A battery cabinet without a fan takes in its cooling air through the middle of its door, which must keep out the 12 mm test finger; 1,000 doors a year, indoors. It fits between two end caps 1,910 mm apart, whose front edges follow an arc of 1,830 radius, foremost at the door's middle. At the sides it lies on the stiles' laps, which run from 224 to 237 either side of the middle, with their front faces 15 to 16.6 behind the foremost point. A curved badge, 86 × 30, is to be glued on 184 left of the middle, centred 18 below the upper end.

Air wants large openings and the finger sets their limit. Hexagons 10 across flats stop a 12 mm finger, and at a pitch of 12 only 2 mm of steel remains between them, so 69% of the field is open. The 6,534 holes give about 0.57 m².

The sheet is 468 wide and laps each stile by 10. The holes end about 3 short of the laps, which leaves solid metal there for spot welds. Plain margins of 19 at top and bottom leave it for tack welds to the caps, and the upper one gives the badge 16 mm of unbroken surface.

I use 1.2 mm DC01. The caps' arc makes the sheet rise 15 mm across its width, which stiffens it along its length as a flat sheet of this gauge would not be. The holes are punched flat on a turret press with a standard kind of tool, then the sheet is rolled to its crown. The door is powder coated after welding.

The part in build123d (millimetres):

```python
"""Door mesh. One band of holes patterned up the door between two plain margins, and knitted into one sheet."""

import math
from build123d import *

HEIGHT = 1990
DOOR_BOTTOM = 76
DOOR_T = 1.2
CAP_T = 2
DOOR_L = HEIGHT - DOOR_BOTTOM - 2 * CAP_T
MESH_HALF, CROWN_R = 234, 1830
MESH_AF, MESH_PITCH, MESH_ROW, MESH_COLUMNS, MESH_BANDS = 10, 12, 10.45, 37, 89
CUT = Mode.SUBTRACT
UP = (0, 0, 1)


def facing(y):
    """Sketch in x, z; extrudes toward the front."""
    return Plane.XZ.offset(-y)


def crown(x, behind=0):
    """The point of the door's crown at x, so far behind its face."""
    angle = math.asin(x / CROWN_R)
    return (CROWN_R - behind) * math.sin(angle), CROWN_R - (CROWN_R - behind) * math.cos(angle)


def mesh_band(height, rows):
    """A stretch of the crowned sheet from z = 0, with those rows of staggered hexagons."""
    with BuildPart() as band:
        with BuildSketch():
            with BuildLine():
                for behind in (0, DOOR_T):
                    ThreePointArc(*(crown(x, behind) for x in (-MESH_HALF, 0, MESH_HALF)))
                for x in (-MESH_HALF, MESH_HALF):
                    Line(crown(x), crown(x, DOOR_T))
            make_face()
        extrude(amount=height, dir=UP)
        with BuildPart(mode=Mode.PRIVATE) as punch:
            with BuildSketch(facing(-CROWN_R)):
                RegularPolygon(MESH_AF / 2, 6, major_radius=False, rotation=30)
            extrude(amount=2 * DOOR_T, both=True)
        step = math.degrees(MESH_PITCH / (CROWN_R - DOOR_T / 2))
        with Locations(*[Location((0, CROWN_R, row * MESH_ROW), (k - (MESH_COLUMNS - 1 - row % 2) / 2) * step) for row in rows for k in range(MESH_COLUMNS - row % 2)]):
            add(punch.part, mode=CUT)
    return band.part


def skin(band, *seams):
    return [face for face in band.faces() if not any(all(abs(v.Z - z) < 0.001 for v in face.vertices()) for z in seams)]

field = MESH_BANDS * MESH_ROW
band = Shell(skin(mesh_band(2 * MESH_ROW, (0, 1, 2)), 0, 2 * MESH_ROW))
margin = skin(mesh_band(DOOR_L / 2 - field, (0,)), 0)
faces = [face for k in range(MESH_BANDS) for face in band.moved(Pos(0, 0, 2 * MESH_ROW * k - field)).faces()]
faces += [face.moved(Rot(0, turn, 0) * Pos(0, 0, field)) for turn in (0, 180) for face in margin]

result = Solid(Shell(faces))
```
